- Closes one end of a roller's axle and keeps it in its frame; two per axle, 480 a year.
- The axle is a plain pin, 60 mm across, in two bored saddles. Each saddle's outer face is 104 high and 80 wide, the 80 lying along the line from ring to frame corner.
- The pin ends flush with the saddle in front and 3 mm below it at the back. Drawing the plates together must clamp the parts between the saddles.
- Each end of the pin has two M10 threads, 40 apart, square to that line.
- Grease enters weekly through the centre of the front end, from an M8 × 1 nipple.
- At two of the back ends a drive plate slides to 45 mm from the pin's axis, on the side toward the frame's corner. It starts 7 mm above the saddle's face.
- Along the pin, the two lower rollers may have to share 8.8 kN, so 4.4 kN each. Scale and spatter fall on it.

The plate must bear on the saddle, not just on the pin, or it couldn't clamp anything. A 90 mm disc covers the 60 mm bore and rests on a band up to 15 mm wide round it. At the back, where the pin stops 3 mm short, the screws pull the plate against the saddle alone, and so draw both sides of the frame onto the parts between.

Two flats bring the width down to 80. The sliding drive plate comes to 45 mm from the axis and overlaps this 10 mm plate in height by 3 mm. A full disc would touch it; the flat leaves 5 mm.

Two 11 mm holes, 40 apart, take the M10 screws, each with at most 4.4 / 2 = 2.2 kN from the roller. The middle thread holds the grease nipple in front. The back plate has the same thread, empty in service, so that one piece fits both ends.

It is laser-cut from S235, then drilled and tapped in one jig.

The part in CadQuery (millimetres):

```python
"""Axle end plate. Two cap screws hold it to the axle."""

import math

import cadquery as cq

AXLE_SCREW_PITCH = 40
KEEPER_D = 90
KEEPER_W = 80
KEEPER_T = 10
CLEARANCE = {4: 4.5, 5: 5.5, 6: 6.6, 8: 9, 10: 11, 12: 13.5, 16: 17.5}

# half the length of the straight sides
flat_y = math.sqrt((KEEPER_D / 2) ** 2 - (KEEPER_W / 2) ** 2)

plate = (
    cq.Workplane("XY")
    .moveTo(KEEPER_W / 2, -flat_y)
    .lineTo(KEEPER_W / 2, flat_y)
    .threePointArc((0, KEEPER_D / 2), (-KEEPER_W / 2, flat_y))
    .lineTo(-KEEPER_W / 2, -flat_y)
    .threePointArc((0, -KEEPER_D / 2), (KEEPER_W / 2, -flat_y))
    .close()
    .extrude(KEEPER_T)
    .faces(">Z")
    .workplane()
    .pushPoints([(0, -AXLE_SCREW_PITCH / 2), (0, AXLE_SCREW_PITCH / 2)])
    .hole(CLEARANCE[10])
    .faces(">Z")
    .workplane()
    .hole(8)
)

result = plate
```
